This piece carries a small lamp inside a hollow head and holds the head on. The head must come off by hand with a 45° twist, and click when locked. Datum: centre of the underside, z up, bearings from +x; sizes in mm.

- Seat: a flat plate with 1.75 screw pilots at radius 11, 135° and 315°.
- Head, resting on the same plate: a lip of bore radius 17, 1.4 high, then sloping up at 45° to radius 20. Four gates, 9 wide, cut the lip; when locked they lie at 0/90/180/270°. Four stops in the head, bore radius 17.1, z 0.6 to 5.8, end the twist both ways: when locked, each runs counter-clockwise (seen from above) from 4.1 past the line at 45/135/225/315° to the next gate. The head locks clockwise.
- Lamp board: 30 across, underside at z 11, holes 2.7 at radius 11, 90° and 270°; 0.6 W in a room of 40 °C.
- The lamp's plug, 7.3 × 5, comes up through the floor about 8 from the centre, toward 0°.
- Needed: 25 a year.

Lamp warmth in a hollow head calls for PETG rather than PLA. The body is a shallow drum of 16.75 mm radius, which turns in the lip with 0.25 mm to spare.

Four claws, 8 mm wide, reach out to 19.4 mm at 45° to the gates. They drop through the gates and ride over the lip after the twist. Their undersides slope at 45° like the lip, so the drum prints upright without support there.

For the click, slits 1.2 mm wide free four leaves, 1.7 mm thick, from the drum's wall. A round nose on each reaches 0.6 mm past the radius of the lip's bore and springs out into a gate at the locked end. The holding torque has to be tried.

Two 5.5 mm pillars lift the lamp board to z 11, and a 9 mm hole passes the plug.

The part in OpenSCAD (millimetres):

```openscad
// Lamp holder.

$fn = 96;
eps = 0.01;

SIDES = 8;
STEP = 360 / SIDES;
SQUARE_POSTS = [for (k = [0 : 2 : SIDES - 1]) k * STEP];
DIAGONAL_POSTS = [for (k = [1 : 2 : SIDES - 1]) k * STEP];
WALL = 3;
SMALL_SCREW = [2.2, 6.5, 4.2, 1.8];
SMALL_PILOT = 1.75;
SMALL_CLEAR = 2.5;
SMALL_BOSS_D = 5.5;
LEAD_POST = 315;
LEAD_SIDE = 6;
LEAD_HOLE_D = 9;
LIP_R = 17;
LIP_H = 1.4;
THROAT_R = 20;
CLAW_W = 8;
DETENT_AT = 80;
DETENT_R = 2;
DETENT_BITE = 0.6;
LEAF_FROM = 72;
LEAF_TO = 121;
LEAF_T = 1.7;
LEAF_GAP = 1.2;
HOLDER_FLOOR = 2;
HOLDER_H = 5.2;
HOLDER_SCREW_R = 11;
HOLDER_SCREW_AT = [135, 315];
LAMP_Z = 11;
LAMP_SCREW_R = 11;
LAMP_SCREW_AT = [90, 270];

drum = LIP_R - 0.25;
claw = THROAT_R - 0.6;
slit = drum - LEAF_T - LEAF_GAP / 2;

// The point that lies out along a bearing and side to its left.
function polar(bearing, out, side = 0) =
    [out * cos(bearing) - side * sin(bearing), out * sin(bearing) + side * cos(bearing)];

// A slot of width w with round ends, along an arc of radius r.
module slot_arc(r, from, to, w, steps = 24) {
    polygon(concat(
        [for (i = [0 : steps]) polar(from + (to - from) * i / steps, r + w / 2)],
        [for (a = [15 : 15 : 165]) polar(to, r) + polar(to + a, w / 2)],
        [for (i = [0 : steps]) polar(to - (to - from) * i / steps, r - w / 2)],
        [for (a = [195 : 15 : 345]) polar(from, r) + polar(from + a, w / 2)]
    ));
}

// four claws whose sloping undersides ride on the lip in the head
module claws() {
    intersection() {
        rotate_extrude()
            polygon([
                [drum - 1, LIP_H - 1],
                [claw, LIP_H + claw - drum],
                [claw, HOLDER_H - 0.5],
                [claw - 0.5, HOLDER_H],
                [drum - 1, HOLDER_H]
            ]);
        linear_extrude(HOLDER_H + eps)
            for (i = [0, 1])
                rotate(DIAGONAL_POSTS[i])
                    square([2 * THROAT_R, CLAW_W], center = true);
    }
}

// four round noses on leaves cut from the drum: they click into the lip's gates at the end of the twist
module noses() {
    for (turn = SQUARE_POSTS)
        translate(polar(DETENT_AT + turn, LIP_R + DETENT_BITE - DETENT_R))
            rotate_extrude()
                polygon([
                    [0, 0],
                    [DETENT_R, 0],
                    [DETENT_R, HOLDER_FLOOR],
                    [DETENT_R - 1, HOLDER_FLOOR + 2],
                    [0, HOLDER_FLOOR + 2]
                ]);
}

module leaf_slits() {
    translate([0, 0, -eps])
        linear_extrude(HOLDER_H + 2 * eps)
            for (turn = SQUARE_POSTS) {
                slot_arc(slit, LEAF_FROM + turn, LEAF_TO + turn - 2, LEAF_GAP);
                rotate(LEAF_FROM + turn)
                    translate([slit, -LEAF_GAP / 2])
                        square([WALL, LEAF_GAP]);
            }
}

difference() {
    union() {
        difference() {
            union() {
                claws();
                cylinder(r = drum, h = HOLDER_H);
                noses();
            }
            translate([0, 0, HOLDER_FLOOR])
                cylinder(r = drum - 2, h = HOLDER_H);
            leaf_slits();
        }
        for (bearing = LAMP_SCREW_AT)
            translate(polar(bearing, LAMP_SCREW_R))
                cylinder(d = SMALL_BOSS_D, h = LAMP_Z);
    }

    for (bearing = LAMP_SCREW_AT)
        translate(polar(bearing, LAMP_SCREW_R))
            translate([0, 0, LAMP_Z - SMALL_SCREW[1]])
                cylinder(d = SMALL_PILOT, h = SMALL_SCREW[1] + eps);

    for (bearing = HOLDER_SCREW_AT)
        translate(polar(bearing, HOLDER_SCREW_R))
            translate([0, 0, -eps])
                cylinder(d = SMALL_CLEAR, h = HOLDER_H + 2 * eps);

    // the lamp's plug passes through this hole
    translate(polar(LEAD_POST, LEAD_SIDE, LEAD_SIDE - 0.5))
        translate([0, 0, -eps])
            cylinder(d = LEAD_HOLE_D, h = HOLDER_H + 2 * eps);
}
```
